Design the inner skin of an incubator door, the side that faces the samples. All positions are from the middle of the door.

The door's outer pan offers two upright lips to lie on, flat from 318 to 328 mm on the left and right. Its end flanges stand 411 mm above and below, and the skin fits between them. The pan has a window of 190 × 488 mm with 20 mm corners, centred 49 mm above the middle; panes of 220 × 518 mm are taped behind both skins. A magnetic gasket is stuck to the chamber side, on a foot 18 mm wide whose outer edges are at 306 mm to the sides and 406 mm up and down.

Foam fills the door and bonds to the skin. The chamber runs from 4 to 60 °C in a room of 20 to 25 °C. Condensation, spills and 70% ethanol reach this face. Plan for 1000 a year.

Spills, damp and ethanol point to stainless 304, which also wipes clean. Foam backs the skin between the lips and the glazing, so 0.8 mm is enough. The pan already supplies the edges, which lets this part stay flat: one laser-cut blank with no bends or welds.

It is 656 mm wide, so it ends where the flat of each lip ends and has 10 mm to be glued on. Its height is 821 mm between flanges 822 mm apart, which gives 1 mm of total play. At 60 °C inside and 20 °C outside it can grow by 821 × 17 × 10⁻⁶ × 40 = 0.56 mm. A height of 821.5 mm would leave only 0.5 mm of play, 0.06 mm short of that.

The window repeats the pan's, 190 × 488 mm with 20 mm corners, so the view is straight through and the pane laps 15 mm all round. The gasket's foot lies wholly on flat sheet, at least 4 mm inside the edge.

The part in FreeCAD (millimetres):

```python
"""Door panel."""

import FreeCAD as App
import Part
from FreeCAD import Vector

W = 660
T = 1
SS = 0.8
DOOR_H = 824
WINDOW, WINDOW_R, WINDOW_Z = (190, 488), 20, 49  # above the door's middle


def slab(outline, start, end):
    """An upright plate with round corners, its outline given as width, height and radius."""
    width, height, radius = outline
    depth = end - start
    plate = Part.makeBox(width, depth, height, Vector(-width / 2, start, -height / 2))
    corners = [e for e in plate.Edges if abs(e.Length - depth) < 1e-6]
    return plate.makeFillet(radius, corners)


panel = slab((W - 4 * T, DOOR_H - 2 * T - 1, 1), 0, SS)  # 1 mm of play in height, for growth when warm
opening = slab((*WINDOW, WINDOW_R), 0, SS).translated(Vector(0, 0, WINDOW_Z))

result = panel.cut(opening)
Part.show(result)
```
